In a small outrunner motor the magnets sit in a steel ring outside the coils, and one part must join that ring to the shaft and carry the propeller, at up to 27,000 rpm, 29 mN m and 3.6 N of thrust. Measured upward from the shaft's collar, the shaft is 2.02 mm thick and ends at 3.9; the ring, 19.8 mm outside and 17.8 inside, ends at 2.0; and the coils, which leave 9 mm free in the middle, reach up to 0.1. The propeller rests at 3.2 and is centred by its 5.8 mm hole, with three M2 × 4 screws on a 14.4 mm circle, of which 1.5 mm stays in the propeller. Its skirt, 19.92 mm inside, goes round the ring, and in the anticlockwise propeller the centre hole is blind and only 0.9 mm deep. Cooling air has to get through. Allow for 6,000 a year.

Everything that spins is centred on this piece, so its bore, the spigot for the ring, the top face and the propeller's pilot are turned in one chucking. At 27,000 rpm an imbalance of 0.02 g mm still shakes with 0.16 N; the finished rotor is balanced to that.

I use aluminium 7075-T6 for low mass and firm threads. The 2.0 mm bore grips the shaft by 0.02 mm over 3.6 mm of length. The spigot is 17.76 mm across, which leaves 0.02 mm a side for glue, and a flange above it sets the ring's height. The pilot is 5.84 mm, a light press in the propeller.

The plate is 2.5 mm thick, just the length of screw that the propeller leaves over. Three scallops of 8 mm, milled between the threads, leave three spokes with a screw on each and open the way for air.

The model, in CadQuery:

```python
"""Motor bell. Heights count from the motor's mount, 10.8 below the top of the shaft's collar. Three spokes; the propeller's screws stand on them, the first on +x. With ring and magnets glued on, the rotor is balanced to 0.02 g mm with putty."""

import cadquery as cq

SHAFT_D = 2
COLLAR_TOP = 10.8
RING_D = 19.8
RING_BORE = 17.8
BELL_LOW, BELL_STEP, BELL_TOP, BELL_HUB = 11.5, 12.8, 14, 4.6
BELL_SCALLOP, BELL_SCALLOP_AT = 8, 8.6
PILOT_D, PILOT_TOP, PILOT_GRIP = 5.8, 14.8, 0.04   # the propeller's centre, a light press on the bell
HUB_SCREW_R = 7.2


spigot, pilot = RING_BORE / 2 - 0.02, (PILOT_D + PILOT_GRIP) / 2
bell = (
    cq.Workplane("XZ")
    .polyline([(SHAFT_D / 2, COLLAR_TOP), (BELL_HUB / 2, COLLAR_TOP), (BELL_HUB / 2, BELL_LOW), (spigot - 0.3, BELL_LOW), (spigot, BELL_LOW + 0.3),
               (spigot, BELL_STEP), (RING_D / 2, BELL_STEP), (RING_D / 2, BELL_TOP - 0.3), (RING_D / 2 - 0.3, BELL_TOP),
               (pilot, BELL_TOP), (pilot, PILOT_TOP - 0.2), (pilot - 0.2, PILOT_TOP), (SHAFT_D / 2, PILOT_TOP)])
    .close()
    .revolve(360, (0, 0), (0, 1))
    .copyWorkplane(cq.Workplane("XY", origin=(0, 0, PILOT_TOP)))
    .polarArray(BELL_SCALLOP_AT, 60, 360, 3)
    .hole(BELL_SCALLOP)
    .polarArray(HUB_SCREW_R, 0, 360, 3)
    .hole(2)                             # M2
)

result = bell
```
